This cover closes the front part of a battery module's top and carries the floating socket for the module above. Heights are from the module's shoulder, x and y from its middle, front negative.

- The opening inside the rim is 507 × 317, and the rim is 24 high.
- A ledge along the front has its top at 22, with M4 threads at y −149.5 and x −224, 43, 207 and 243.
- Behind, a lid lies at 4, with M4 threads at y −43.5 and x 0, ±116 and ±232.
- At each end a screw at y −40, 13.5 up, holds the lid to the rim. Its head, 9 across, reaches in to x ±247.7, and the cover must pass it when it is lifted.
- The plug above seats at 46. The socket's seat must lie 23 below it.
- The socket is centred at x 114, y −135. Below its seat it is 57 × 18.6, plus an 18.6 round 14 further back, and it shifts 1.5 each way. Its two M4 screws are 71 apart.
- A guard ring takes four 3 mm rivets at ±54.5, ±12.5 about x 114, y −132.
- The cover comes off for service. 70,000 a year.

The socket's seat has to be at 23 and the lid is at 4, so the cover is a step: a flat top, a wall 19 high at y −50, and a foot 13 deep that lies on the lid. If the top stayed at the lid's level, the connector would have to bridge 42 instead of 23.

It is one stamping in 1 mm galvanised steel, which needs no coating inside the housing. At 504 wide it leaves 1.5 to the rim at each end and in front. The foot is only 482 wide, so that it passes the heads of the lid's end screws by 6.7.

The window is 60 × 21.6 with a round lobe behind, which gives the socket its 1.5 all round. Sheet of 1 mm is too thin for an M4 thread, so the two socket holes are drawn into collars, 2.1 long in all, for three turns. Four countersunk holes hold the front edge to the ledge, and five plain holes hold the foot.

The part in FreeCAD (millimetres):

```python
"""Raised cover. Its top lies on z = 0, which is 23 above the module's shoulder."""

import FreeCAD as App
import Part
from FreeCAD import Vector

WIDTH = 540
DEPTH = 350
PITCH = 170
RIM_T = 1.5
PAN_T = 1
CLEAR = {2.5: 2.9, 3: 3.4, 3.5: 4, 4: 4.5, 5: 5.5, 6: 6.6, 8: 9, 10: 11}  # clearance holes
COLLAR_H = {1: 1.1, 1.2: 1.3, 1.5: 1.3, 2: 1.3}  # tapped collar, by thickness of sheet: with it M4 has three turns or more
SIDES = (-1, 1)
NECK_IN = 15
RIM_H = 24
NECK_X, NECK_Y = WIDTH / 2 - NECK_IN - RIM_T, DEPTH / 2 - NECK_IN - RIM_T  # inner faces of the neck
LID_TOP, COVER_TOP = PITCH + 4, PITCH + RIM_H - 1
STEP_Y = -50
STEP_SCREWS = [(116 * i, STEP_Y + 6.5) for i in range(-2, 3)]
COVER_SCREWS = [(x, -149.5) for x in (-224, 43, 207, 243)]
COVER_GAP, CSK_D, CSK_HOLE = 1.5, 7, 5.8
GUARD_Y = -132
RIVET_X = 54.5
RIVET_Y = 12.5
RIVET_D = 3
CONN_X, CONN_Y = 114, -135
CONN_SCREW_X = 35.5
CONTACTS = {"series": (-18.5, 0), "return": (18.5, 0), "earth": (0, 14)}
WELL_D = 15.6
SHROUD_REACH = 10
FLOAT = 1.5


def folded(points, t, start, end):
    """A sheet t thick with one square bend, inside radius t, from start to end along x; points (y, z) give its middle line."""
    a, corner, b = [Vector(start, y, z) for y, z in points]
    u = (a - corner).normalize()
    v = (b - corner).normalize()
    bend = 1.5 * t  # radius of the middle line
    centre = corner + (u + v) * bend
    diagonal = (u + v).normalize()
    hu, hv = u * (t / 2), v * (t / 2)

    outer = [a - hv, corner + u * bend - hv, corner + v * bend - hu, b - hu]
    inner = [a + hv, corner + u * bend + hv, corner + v * bend + hu, b + hu]
    edges = [
        Part.LineSegment(outer[0], outer[1]).toShape(),
        Part.Arc(outer[1], centre - diagonal * (2 * t), outer[2]).toShape(),
        Part.LineSegment(outer[2], outer[3]).toShape(),
        Part.LineSegment(outer[3], inner[3]).toShape(),
        Part.LineSegment(inner[3], inner[2]).toShape(),
        Part.Arc(inner[2], centre - diagonal * t, inner[1]).toShape(),
        Part.LineSegment(inner[1], inner[0]).toShape(),
        Part.LineSegment(inner[0], outer[0]).toShape(),
    ]
    return Part.Face(Part.Wire(edges)).extrude(Vector(end - start, 0, 0))


def tapped(sheet, places, d, t):
    """The sheet (top on z = 0) with an extruded, tapped collar at each place."""
    h = t + COLLAR_H[t]
    collars = [Part.makeCylinder((d + t) / 2, h, Vector(x, y, -h)) for x, y in places]
    bores = [Part.makeCylinder(d / 2, h, Vector(x, y, -h)) for x, y in places]
    return sheet.multiFuse(collars).removeSplitter().cut(bores)


def connector_window(round_d):
    """Room for the three contacts' sleeves and the signal insert."""
    r = round_d / 2
    half = CONTACTS["return"][0] + SHROUD_REACH + FLOAT
    shrouds = Part.makeBox(2 * half, round_d, PAN_T, Vector(-half, -r, -PAN_T))  # for the shrouds
    upright = [e for e in shrouds.Edges if e.BoundBox.ZLength > PAN_T / 2]
    shrouds = shrouds.makeFillet(FLOAT, upright)

    top = CONTACTS["earth"][1]
    p = [Vector(-r, 0, -PAN_T), Vector(-r, top, -PAN_T), Vector(r, top, -PAN_T), Vector(r, 0, -PAN_T)]
    outline = Part.Wire([
        Part.LineSegment(p[0], p[1]).toShape(),
        Part.Arc(p[1], Vector(0, top + r, -PAN_T), p[2]).toShape(),
        Part.LineSegment(p[2], p[3]).toShape(),
        Part.LineSegment(p[3], p[0]).toShape(),
    ])
    earth = Part.Face(outline).extrude(Vector(0, 0, PAN_T))
    return shrouds.fuse(earth).removeSplitter()


def socket_seat(sheet, screws):
    """The sheet (top on z = 0) with its countersinks and the holes for socket and guard."""
    window = connector_window(WELL_D + 3 + 2 * FLOAT)
    seat = sheet.cut(window.translated(Vector(CONN_X, CONN_Y, 0)))
    holes = [
        Part.makeCylinder(RIVET_D / 2 + 0.05, PAN_T, Vector(CONN_X + i * RIVET_X, GUARD_Y + j * RIVET_Y, -PAN_T))
        for i in SIDES
        for j in SIDES
    ]
    sink = (CSK_D - CSK_HOLE) / 2  # depth of a 90 degree countersink
    for x, y in screws:
        holes.append(Part.makeCylinder(CSK_HOLE / 2, PAN_T, Vector(x, y, -PAN_T)))
        holes.append(Part.makeCone(CSK_HOLE / 2, CSK_D / 2, sink, Vector(x, y, -sink)))
    seat = seat.cut(holes)
    return tapped(seat, [(CONN_X + s * CONN_SCREW_X, CONN_Y) for s in SIDES], 4, PAN_T)


x, low, step = NECK_X - COVER_GAP, LID_TOP - COVER_TOP + PAN_T / 2, STEP_Y - PAN_T / 2
back = COVER_GAP - NECK_Y
cover = Part.makeBox(2 * x, STEP_Y - 8 - back, PAN_T, Vector(-x, back, -PAN_T))
cover = cover.multiFuse([
    folded([(STEP_Y - 8, -PAN_T / 2), (step, -PAN_T / 2), (step, low + 3)], PAN_T, 3 - x, x - 3),
    folded([(step, low + 3), (step, low), (STEP_Y + 13, low)], PAN_T, 11 - x, x - 11),
]).removeSplitter()
cover = cover.cut([
    Part.makeCylinder(CLEAR[4] / 2, 3 * PAN_T, Vector(sx, sy, low - 1.5 * PAN_T)) for sx, sy in STEP_SCREWS
])

result = socket_seat(cover, COVER_SCREWS)
Part.show(result)
```
